The operator of a spray drone cleans the suction strainer several times a day, with gloves on and no tools. A cap closes the filter bowl from below and holds the strainer in.

- Bowl: outside thread 40 mm, pitch 3 mm, 14 mm long, opening downward.
- Strainer: its rubber flange, 39 mm across and 2.5 mm thick, lies against the bowl's end and must be squeezed to 2 mm to seal.
- Pressure: the tank's liquid column, 0.06 bar. The tank holds 100 L, and no valve stands between it and the bowl.
- Free space: 40 mm round the bowl's axis, where pumps stand on both sides.
- Liquid: pesticides and fertiliser.
- 20,000 a year.

Pressure hardly matters: 6,000 Pa on 40 mm is 8 N. Grip, chemicals and a sure squeeze on the rubber decide the shape.

It is a cup with a 3 mm floor and walls of about 3 mm. The floor presses the strainer's flange straight onto the bowl, so the strainer brings the seal and the cap needs none. The thread stops 2.5 mm above the floor: its crests leave about 36.8 mm, so if it ran the full 14 mm of the cup, they would bite into the 39 mm flange. It ends in a plain groove 40.4 mm wide, with 2.6 mm of wall round it; the rubber bends past the crests and lies flat there. So 11.5 mm engage, which is nearly four turns.

Eight ribs stand out to 55 mm across, so a wet glove can turn it, and they stay well inside the 40 mm radius.

The cap alone can't be opened safely while the tank holds liquid, and that is just when a clogged strainer shows: up to 100 L of spray would run out over the operator. So the outlet's designer is asked for a slide valve of 25 mm bore between tank and bowl, to be closed by hand before the cap is turned; about 0.2 L from bowl and pumps still runs out. The valve may be 30 mm high at most. Bowl and pumps hang lower by that much, on longer pump brackets, and the cap then stands 97 mm above the ground, which leaves room to draw the 60 mm strainer out downward. Until the valve is fitted, the cap may be opened only with the tank empty.

PP-GF30 resists the sprays, and the glass keeps the thread from creeping under the steady squeeze. The cap is injection-moulded on a core that collapses inward: one that unscrews couldn't draw its plain 40.4 mm end out past the 36.8 mm crests, and a 3 mm pitch would be torn if it were stripped off.

CAD program (OpenSCAD, mm):

```openscad
// Filter cap.

$fn = 192;

DRAFT = 1.0;
BOWL_D = 40;
PLAIN_END = 2.5;  // the thread ends in a groove, where the strainer's flange lies flat
RELIEF = 0.2;

r = BOWL_D / 2;
FLOOR = 3;
HEIGHT = 14;
FOOT_R = r + 2.7;  // outer radius at the foot
RIM_R = r + 3;     // outer radius at the rim
EDGE_R = 2;        // rounding of the foot
RIBS = 8;

// An arc as a list of points, from angle a to angle b.
function arc(centre, radius, a, b, steps = 24) =
    [for (k = [0 : steps]) let (t = a + (b - a) * k / steps)
        centre + radius * [cos(t), sin(t)]];

// A rounded w x h block between z = 0 and z = top; it narrows downwards by the draft.
module oblong_pad(w, h, corner, top) {
    hull()
        for (x = [-1, 1], y = [-1, 1])
            translate([x * (w / 2 - corner), y * (h / 2 - corner), 0])
                cylinder(h = top, r1 = corner - top * tan(DRAFT), r2 = corner);
}

module shell() {
    lean = atan((RIM_R - FOOT_R) / (HEIGHT + FLOOR));
    reach = EDGE_R / tan((90 + lean) / 2);

    // the thread stands at its major diameter, from the rim down to the groove
    rotate_extrude()
        polygon(concat(
            [[0, -FLOOR]],
            arc([FOOT_R - reach, EDGE_R - FLOOR], EDGE_R, -90, -lean),
            [
                [RIM_R, HEIGHT],
                [r, HEIGHT],
                [r, PLAIN_END],
                [r + RELIEF, PLAIN_END],
                [r + RELIEF, 0],
                [0, 0]
            ]
        ));
}

union() {
    shell();

    // grip ribs
    for (k = [0 : RIBS - 1])
        rotate([0, 0, 360 * k / RIBS])
            translate([r + 4.5, 0, 0])
                oblong_pad(6, 3, 1, HEIGHT);
}
```
